- Keeps rain and hands off the motor and release of an outdoor gate actuator, and carries its key lock.
- Datum: x along the rod from the post pivot, z up from the rod's axis; mm.
- Housing rim: 113.5 x 100 outside, from x = 42.5, top at z = 56, corners R6. Four 3.9 mm thread-forming screws come up through it at x = 50.5 and 148, y = ±41.5, and stand 12.5 above it.
- Motor: 58 mm can, axis x = 86, y = 3.5, top at z = 137.
- Lock: 19 mm barrel with flats 16 apart, 23 mm head, 25 long behind the head. Head seat at x = 149, axis y = 0, z = 76, key from the front.
- Handle: two 5 mm legs leave the rear at y = ±23, z = 51.
- Tube collar at the front: 43 wide, up to z = 56.
- Width up to 120, top up to z = 165.
- IP44, -30 to +70 °C, parcel drops. 20,000 a year.

A tall hood with a lock seat and screw bosses suits moulding, and PA6-GF30 stands weather and knocks.

The skirt hangs 7 mm over the housing's rim, so rain drips off outside the joint without a gasket. It is notched for the handle's legs and the tube's collar. The top is crowned to a radius of 380 mm and sheds water. It ends at z = 145.8, which leaves 6 mm over the motor.

Walls are 3.3 mm, and 2.5 mm in the sunken band over the top. Generous corner and edge radii, about 11 mm, spread the blow of a drop.

The lock sits in an arched recess, so that its head doesn't stand out. The recess needs a slide in the mould. Its double-D hole keeps the barrel from turning with the key, through a wall of 2.4 mm.

The four screws thread into blind bosses from below, so no hole opens upward.

CAD program (build123d, mm):

```python
"""Cover."""

import math
from functools import cache
from build123d import *

DRAFT = 0.6  # degrees, on moulded walls
REAR, FRONT, HALF_WIDTH, SEAM_Z = 42.5, 156, 50, 56
CORNER_R = 6
COLLAR_END, COLLAR_WALL, SLIP = 176, 3.6, 0.15
SIDE_PANEL_X = (57, 141.5)
COVER_SCREWS = [(x, y) for x in (50.5, 148) for y in (-41.5, 41.5)]
PILOT = 3.2
SKIRT_REAR, SKIRT_FRONT, SKIRT_HALF, SKIRT_R = 39, 159.5, 53, 9
SKIRT_Z, FLANGE_Z, COVER_TOP = 49, 59, 146.5
COVER_SIDE = ((44, 154.5), (50.5, 145.5))  # rear and front, at the flange and at the top
COVER_END = ((-48, 48), (-42, 42))
COVER_BULGE, CROWN_R, COVER_CORNER, COVER_EDGE = 1, 380, 11.5, 11
BAND_HALF, BAND_DEPTH = 21, 0.8  # the sunken band over the top
COVER_WALL = 3.3
LOCK_X, LOCK_Z, PORT_R, LOCK_WALL = 149, 76, 17.5, 2.4
ARCH_R, ARCH_H = 14.5, 1.5  # the raised arch round the lock
NICK_W, NICK_H = 2, 6  # two drain slots in each side of the skirt, at the ends of a shallow recess in the housing's side
TUBE_W = 35
TUBE_CORNER = 3.5
HANDLE_Y = 23
HANDLE_Z = 51
HANDLE_HOLE = 5.4
LOCK_D = 19
LOCK_HEAD = 23
LOCK_FLATS = 16


def tan(degrees):
    return math.tan(math.radians(degrees))


def polar(r, degrees):
    return r * math.cos(math.radians(degrees)), r * math.sin(math.radians(degrees))


def turned(*points):
    """A solid of revolution about z through (diameter, z) points."""
    with BuildPart() as solid:
        with BuildSketch(Plane.XZ):
            Polygon(*[(d / 2, z) for d, z in points], align=None)
        revolve(axis=Axis.Z)
    return solid.part


def drafted(d, z0, z1, draft=DRAFT):
    """A round pin or boss, d across at z0, that narrows toward z1."""
    return turned((0, z0), (d, z0), (d - 2 * abs(z1 - z0) * tan(draft), z1), (0, z1))


def double_d(d, flats, corner=0):
    with BuildSketch() as outline:
        Circle(d / 2)
        Rectangle(d, flats, mode=Mode.INTERSECT)
        if corner:
            fillet([v for v in outline.vertices() if abs(v.Y) > 1], corner)
    return outline.sketch


def belt(circles):
    """The outline of a band drawn anticlockwise round (x, y, radius) circles."""
    pairs = list(zip(circles, circles[1:] + circles[:1]))
    normals = [math.degrees(math.atan2(b[1] - a[1], b[0] - a[0]) - math.acos((a[2] - b[2]) / math.dist(a[:2], b[:2]))) for a, b in pairs]
    with BuildSketch() as outline:
        with BuildLine():
            for k, (a, b) in enumerate(pairs):
                CenterArc(a[:2], a[2], normals[k - 1], (normals[k] - normals[k - 1]) % 360)
                Line(Vector(a[:2]) + polar(a[2], normals[k]), Vector(b[:2]) + polar(b[2], normals[k]))
        make_face()
    return outline.sketch


def handle_notches(way):
    """Notches for the handle's legs, open upward (1) or downward (-1)."""
    with BuildSketch() as notches:
        for y in (-HANDLE_Y, HANDLE_Y):
            add(belt([(y, HANDLE_Z, HANDLE_HOLE / 2), (y, HANDLE_Z + 12 * way, HANDLE_HOLE / 2 + 0.6)]))
    return notches.sketch


@cache
def dome(inset, low):
    """The cover's tall body: bowed walls under a crowned top."""
    high = COVER_TOP + 1
    with BuildPart() as body:
        for plane, ((a, b), (c, d)), mode in ((Plane.XZ, COVER_SIDE, Mode.ADD), (Plane.YZ, COVER_END, Mode.INTERSECT)):
            with BuildSketch(plane):
                with BuildLine():
                    ThreePointArc((a + inset, SEAM_Z - 2), ((a + c) / 2 + inset - COVER_BULGE, (SEAM_Z + high) / 2), (c + inset, high))
                    Line((c + inset, high), (d - inset, high))
                    ThreePointArc((d - inset, high), ((b + d) / 2 - inset + COVER_BULGE, (SEAM_Z + high) / 2), (b - inset, SEAM_Z - 2))
                    Line((b - inset, SEAM_Z - 2), (a + inset, SEAM_Z - 2))
                make_face()
            extrude(amount=COLLAR_END, both=True, mode=mode)
        with Locations((sum(COVER_SIDE[1]) / 2, 0, COVER_TOP - CROWN_R)):
            Sphere(CROWN_R - inset, rotation=(90, 0, 0), mode=Mode.INTERSECT)
        fillet([e for e in body.edges() if abs((e % 0.5).Z) > 0.9], COVER_CORNER - inset)
        fillet(body.faces().sort_by(Axis.Z)[-1].edges(), COVER_EDGE - inset)
        split(bisect_by=Plane.XY.offset(low))
    return body.part


def lock_port():
    """The arched recess round the lock, and the double-D hole for its barrel."""
    with BuildPart() as port:
        with BuildSketch(Plane.YZ.offset(SKIRT_FRONT + 1)) as arch:
            with Locations((0, LOCK_Z)):
                Circle(PORT_R + 0.6)
                Rectangle(2 * PORT_R + 1.2, LOCK_Z - FLANGE_Z - 0.4, align=(Align.CENTER, Align.MAX))
            split(bisect_by=Plane((0, FLANGE_Z + 0.4, 0), z_dir=(0, 1, 0)))
            fillet(arch.vertices().group_by(Axis.Y)[0], 2)
        extrude(amount=SKIRT_FRONT + 1 - LOCK_X, dir=(-1, 0, 0), taper=3)
        with BuildSketch(Plane.YZ.offset(LOCK_X)):
            with Locations((0, LOCK_Z)):
                Circle(ARCH_R)
                Rectangle(2 * ARCH_R, LOCK_Z - FLANGE_Z + 1, align=(Align.CENTER, Align.MAX))
        extrude(amount=ARCH_H, taper=5, mode=Mode.SUBTRACT)
        with Locations(ahead(LOCK_X, 0, LOCK_Z)):
            add(drafted(LOCK_HEAD + 0.8, ARCH_H, 0, 5))
        with BuildSketch(Plane.YZ.offset(LOCK_X)):
            with Locations((0, LOCK_Z)):
                add(double_d(LOCK_D + 0.2, LOCK_FLATS + 0.2), rotation=90)
        extrude(amount=-LOCK_WALL - 0.5)
    return port.part


@cache
def cover_room():
    """The hollow of the cover, round its screw bosses and the lock's pad."""
    middle, low = (SKIRT_REAR + SKIRT_FRONT) / 2, SEAM_Z - 1
    with BuildPart() as room:
        add(dome(COVER_WALL, low))
        with BuildSketch(Plane.XY.offset(COVER_TOP)):
            for x, y in COVER_SCREWS:
                r = 3.5 + (COVER_TOP - SEAM_Z) * tan(DRAFT)
                with Locations((x + math.copysign(6, x - middle), y + math.copysign(6, y))):
                    RectangleRounded(2 * r + 12, 2 * r + 12, r)
        extrude(amount=COVER_TOP - low + 0.5, dir=(0, 0, -1), taper=DRAFT, mode=Mode.SUBTRACT)
        with BuildSketch(Plane.XY.offset(COVER_TOP)):
            with Locations((LOCK_X - LOCK_WALL - (COVER_TOP - LOCK_Z - 13) * tan(0.5), 0)):
                RectangleRounded(20, 2 * PORT_R + 8, 3, align=(Align.MIN, Align.CENTER))
        extrude(amount=COVER_TOP - low + 0.5, dir=(0, 0, -1), taper=0.5, mode=Mode.SUBTRACT)
        with BuildSketch(Plane.XY.offset(SKIRT_Z - 1)):
            with Locations(((REAR + FRONT) / 2, 0)):
                RectangleRounded(FRONT - REAR + 0.8, 2 * HALF_WIDTH + 0.8, CORNER_R + 0.4)
        extrude(amount=SEAM_Z - SKIRT_Z + 1, taper=1.5)
    return room.part


def cover_cuts():
    """Screw holes, and the notches in the skirt for collar, handle and drainage."""
    with BuildPart() as cuts:
        with Locations(*COVER_SCREWS):
            add(drafted(PILOT + 0.15, SEAM_Z - 1, SEAM_Z + 35, 0.5))
        add(dome(1.7, SEAM_Z - 1), mode=Mode.INTERSECT)
        with BuildSketch(Plane.YZ.offset(SKIRT_REAR - 1)):
            add(handle_notches(-1))
        extrude(amount=REAR - SKIRT_REAR + 1.5)
        with BuildSketch(Plane.YZ.offset(FRONT - 0.5)):
            half, r = TUBE_W / 2 + SLIP + COLLAR_WALL + 0.5, TUBE_CORNER + COLLAR_WALL
            add(belt([(half - r, SEAM_Z - r + 0.2, r), (r - half, SEAM_Z - r + 0.2, r), (-half, SKIRT_Z - 6, 0.5), (half, SKIRT_Z - 6, 0.5)]))
        extrude(amount=SKIRT_FRONT - FRONT + 1.5)
        with BuildSketch(Plane.XY.offset(SKIRT_Z - 1)):
            with Locations(*[(x, side * SKIRT_HALF) for x in SIDE_PANEL_X for side in (-1, 1)]):
                Rectangle(NICK_W + 0.2, 2 * (SKIRT_HALF - HALF_WIDTH) + 1)
        extrude(amount=NICK_H + 1, taper=1)
    return cuts.part


@cache
def make_cover():
    with BuildPart() as cover:
        add(dome(0, FLANGE_Z - 1))
        with BuildSketch(Plane.YZ):
            flare = (COVER_TOP - SEAM_Z) * tan(1)
            Polygon((-BAND_HALF, SEAM_Z), (BAND_HALF, SEAM_Z), (BAND_HALF + flare, COVER_TOP + 1), (-BAND_HALF - flare, COVER_TOP + 1), align=None)
        extrude(amount=COLLAR_END, mode=Mode.SUBTRACT)
        add(dome(BAND_DEPTH, FLANGE_Z - 1))
        with BuildPart() as skirt:
            with BuildSketch(Plane.XY.offset(SKIRT_Z)):
                with Locations(((SKIRT_REAR + SKIRT_FRONT) / 2, 0)):
                    RectangleRounded(SKIRT_FRONT - SKIRT_REAR, 2 * SKIRT_HALF, SKIRT_R)
            extrude(amount=FLANGE_Z - SKIRT_Z, taper=1.5)
            fillet(skirt.faces().sort_by(Axis.Z)[-1].edges(), 2)
        add(cover_room(), mode=Mode.SUBTRACT)
        add(cover_cuts(), mode=Mode.SUBTRACT)
        add(lock_port(), mode=Mode.SUBTRACT)
    return cover.part


def ahead(x, y=0, z=0, turn=0):
    """A piece whose z points along the rod."""
    return Location(Plane((x, y, z), x_dir=(0, 1, 0), z_dir=(1, 0, 0))) * Rot(0, 0, turn)


result = make_cover()
```
